One piece is to glaze all the windows of a small model railcar's cab, and hide the motor weight inside. Take heights from the cab's lower edge.

The cab is a box with 1 mm walls and window openings on all four sides. At height 0 it measures 47.4 x 27 mm inside; its ends lean in by 5 degrees and its sides by 2. The ceiling is at 12.6. The cab stands on a body whose opening is 47.6 x 27.1 mm just below height 0, and nothing else lines the two up lengthwise, so the glazing should do it. The weight below reaches height 1.5 and is 17.6 mm wide there, widening at 45 degrees downward. The side windows slide, and a bar should show at x 4.7 on the right and 0.2 on the left, from the cab's middle.

Indoor use, no load but handling. 20,000 a year.

It has to pass light but hide what is behind it, so I use milky polystyrene, moulded in a frosted cavity. Four flat panes would mean four gluing jobs. A single tapered ring covers every window and goes in from below until it meets the ceiling.

The ring follows the cab's lean, 5 degrees at the ends and 2 at the sides, which also serves as mould draft. It stands 0.1 mm inside the cab's walls, for adhesive. Its own wall is 0.9 mm. It needs no roof, since the cab has one, so it is open at both ends.

It is 13.6 mm high, 1 mm more than the cab's inside. That extra millimetre is a skirt that enters the body's opening with about 0.1 mm of room all round and so locates the cab. The sliding windows' bars are 0.4 mm wide and stand out by up to 0.2 mm at the top.

The model, in CadQuery:

```python
"""Glazing. The cab's lower edge, the brief's height 0, lies at z = 21.7 (WAIST)."""

from math import radians, tan
import cadquery as cq

WALL = 1.0
CEMENT = 0.1
SIDES = 1, -1  # the car's right side (-y), then its left
WAIST = 21.7
DOOR_SHIFT = {1: 0, -1: -4.5}  # the left door lies further back
CAB_L = 49.4
CAB_W = 29
END_LEAN = 5
SIDE_LEAN = 2
CEILING = 34.3
WINDOW_HEAD = 9.8
WINDOW_BAR = 4.7
GLAZING_FOOT = WAIST - 1  # it seats on the ceiling, and its skirt locates the cab in the body


def slope(angle):
    return tan(radians(angle))


def cab_block(inset, radius, z0, z1):
    """The window band's leaning form, so far inside its outer face."""
    sections = []
    for z in z0, z1:
        length = CAB_L - 2 * inset - 2 * (z - WAIST) * slope(END_LEAN)
        width = CAB_W - 2 * inset - 2 * (z - WAIST) * slope(SIDE_LEAN)
        section = cq.Sketch().rect(length, width).vertices().fillet(radius)
        sections.append(section.moved(cq.Location(cq.Vector(0, 0, z))))
    return cq.Workplane("XY").placeSketch(*sections).loft(ruled=True)


def glazing_room():
    return cab_block(2 * WALL, 0.2, GLAZING_FOOT, CEILING)


glazing = cab_block(WALL + CEMENT, 0.5, GLAZING_FOOT, CEILING)
y = CAB_W / 2 - WALL - CEMENT
top = WAIST + WINDOW_HEAD - 0.6
for side in SIDES:  # bars of the sliding windows
    bar = (
        cq.Workplane("YZ")
        .workplane(offset=WINDOW_BAR + DOOR_SHIFT[side])
        .polyline([
            (-side * (y - 0.5), WAIST + 0.5),
            (-side * (y - 0.02), WAIST + 0.5),
            (-side * (y - 0.1), top),
            (-side * (y - 0.5), top),
        ])
        .close()
        .extrude(0.2, both=True)
    )
    glazing = glazing.union(bar)

result = glazing.cut(glazing_room())
```
